The front cover of a benchtop slide scanner. Heights are from the bench, X from the centre line, Y rearward from the joint with the rear hood at the cover's lower edge.

- The lower edge is at height 24. The joint leans forward 7.3° as it rises.
- The base plate inside reaches X ±224 at the joint and Y −123 in front, at heights 26 to 34.
- A loading deck sits on top, on a plane rising rearward at 30° through Y −67.5, height 221. From that line up the slope, its 2.9 mm screws come from below at X ±168 (25 and −35) and X ±70 (−85).
- Magazines pass through within X ±156, from −47 to the rear, and finger wells reach X ±166 between −14 and 14.
- A hand on the front presses with 100 N, taken by two supports below the front edge.
- Overall depth before the joint: 230 mm at most.
- It is seen and wiped daily. 120 a year.

A shell nearly half a metre wide at 120 a year doesn't pay for an injection mould, so ABS is vacuum formed over a plug from 8 mm sheet, trimmed on the router and painted. The formed skin, with its closed rear, has 0.30 m² on a footprint of 0.09 m². With 50 mm of free sheet all round, 0.19 m² of sheet becomes 0.39 m² and thins to about half, which leaves the 4 mm wall drawn as an average. The walls come out thinner than the top, so they are measured on the first forming.

Every wall leans so that it leaves the plug: the sides by 12.7°, the front by 11°. The front is also bowed, at a radius of 375 mm, which stiffens it against a hand. It reaches 203 mm ahead of the joint. The sides stand at X ±235 there, and inside they clear the base plate by 4.6 mm at its top. Outer edges have a 5 mm radius.

The sheet is formed with a closed rear beyond the joint, then cut back along the leaning plane. That gives a true edge to meet the hood.

The top is a flat ledge in the deck's plane. One opening, cut 1 mm outside bays and wells and open to the rear, leaves a strip at each side and a broad front. Six 3.4 mm holes in these take the deck's screws.

CAD program (build123d, mm):

```python
"""Apron. Z = 0 is the bench; Y = 0 lies 62 mm behind the joint's lower edge."""

import math
from functools import cache
from build123d import *

SKIRT_Z = 24
WALL = 4
HOOD_DRAFT = 3  # rear wall
SEAM_Y, SEAM_LEAN = -62, 7.3
APRON_HALF, APRON_LEAN, APRON_TAPER = 235, 12.7, 4
APRON_Y, APRON_BOW_R, APRON_BOW_LEAN = -265, 375, 11
TILT = 30
MACHINE = Location((0, -88, 149), (TILT, 0, 0))
LEDGE_Z = 83
DECK_SCREWS = [(s * x, y) for s in (-1, 1) for x, y in ((168, 25), (168, -35), (70, -85))]
BAY_FRONT = -47
BAY_OUTER = 156
WELL_OUTER = (166, 14)
WELL_FRONT = -14
PX = (1, 0, 0)
NX = (-1, 0, 0)
PZ = (0, 0, 1)
SIDES = (-1, 1)
FROM_BASE = (Align.CENTER, Align.CENTER, Align.MIN)


def sin(degrees):
    return math.sin(math.radians(degrees))


def cos(degrees):
    return math.cos(math.radians(degrees))


def tan(degrees):
    return math.tan(math.radians(degrees))


def at(point, way=PZ, x_way=None):
    """A place whose z points along way."""
    return Plane(origin=point, z_dir=way, x_dir=x_way).location


def block(xs, ys, zs, mode=Mode.ADD):
    """A box between two limits on each axis."""
    with Locations((min(xs), min(ys), min(zs))):
        Box(*(abs(b - a) for a, b in (xs, ys, zs)), align=Align.MIN, mode=mode)


def outline(plane, corners, mode=Mode.ADD):
    """A sketch through corners (u, v), or (u, v, radius) where one is rounded."""
    with BuildSketch(plane) as sketch:
        Polygon(*[c[:2] for c in corners], align=None)
        for u, v, radius in (c for c in corners if len(c) == 3):
            fillet(sketch.vertices().sort_by_distance((u, v, 0))[0], radius)
    return sketch.sketch


def drill_point(d, depth):
    with Locations((0, 0, depth)):
        Cone(d / 2, 0, 0.3 * d, align=FROM_BASE, mode=Mode.SUBTRACT)


def drilled(points, way, d, depth, blind=False, cbore=None, csink=None):
    """Holes from points along way; cbore is (diameter, depth), csink a diameter at 90 degrees."""
    with Locations(*[at(p, way) for p in points]):
        Cylinder(d / 2, depth, align=FROM_BASE, mode=Mode.SUBTRACT)
        if blind:
            drill_point(d, depth)
        if cbore:
            Cylinder(cbore[0] / 2, cbore[1], align=FROM_BASE, mode=Mode.SUBTRACT)
        if csink:
            Cone(csink / 2, d / 2, (csink - d) / 2, align=FROM_BASE, mode=Mode.SUBTRACT)


SEAM = Plane(origin=(0, SEAM_Y, SKIRT_Z), x_dir=PX, z_dir=(0, cos(SEAM_LEAN), sin(SEAM_LEAN)))


def apron_side(side, inset=0):
    out = Vector(side, -tan(APRON_TAPER), tan(APRON_LEAN)).normalized()
    return Plane(origin=Vector(side * APRON_HALF, SEAM_Y, SKIRT_Z) - out * inset, z_dir=out)


@cache
def apron_body(inset=0, floor=SKIRT_Z):
    lean = Vector(0, sin(APRON_BOW_LEAN), cos(APRON_BOW_LEAN))
    with BuildPart() as body:
        block((-300, 300), (-320, SEAM_Y + 30 - inset), (floor, 320))
        with Locations(at((0, APRON_Y + APRON_BOW_R / cos(APRON_BOW_LEAN), SKIRT_Z), lean, NX)):
            Cylinder(APRON_BOW_R - inset, 900, mode=Mode.INTERSECT)
        for side in SIDES:
            split(bisect_by=apron_side(side, inset), keep=Keep.BOTTOM)
        split(bisect_by=Plane(MACHINE).offset(LEDGE_Z - inset), keep=Keep.BOTTOM)
        split(bisect_by=Plane(origin=(0, SEAM_Y + 25 - inset, SKIRT_Z), z_dir=(0, cos(HOOD_DRAFT), sin(HOOD_DRAFT))), keep=Keep.BOTTOM)
        fillet([e for e in body.edges() if e.center().Z > floor + 1], WALL + 1 - inset)
    return body.part


OPENING_SIDE = [(BAY_OUTER + 1, BAY_FRONT - 1, 7), (BAY_OUTER + 1, WELL_FRONT - 6, 4), (WELL_OUTER[0] + 1, WELL_FRONT - 1, 7), (WELL_OUTER[0] + 1, WELL_OUTER[1] + 1, 7),
                (BAY_OUTER + 1, WELL_OUTER[1] + 6, 4), (BAY_OUTER + 1, 150, 7)]
APRON_OPENING = OPENING_SIDE + [(-x, *rest) for x, *rest in OPENING_SIDE[::-1]]

with BuildPart() as apron:
    add(apron_body())
    add(apron_body(WALL, 0), mode=Mode.SUBTRACT)
    split(bisect_by=SEAM, keep=Keep.BOTTOM)
    extrude(outline(Plane(MACHINE).offset(LEDGE_Z + 1), APRON_OPENING), amount=-WALL - 2, mode=Mode.SUBTRACT)
    drilled([(MACHINE * Pos(x, y, LEDGE_Z)).position for x, y in DECK_SCREWS], -Plane(MACHINE).z_dir, 3.4, WALL + 0.1)

result = apron.part
```
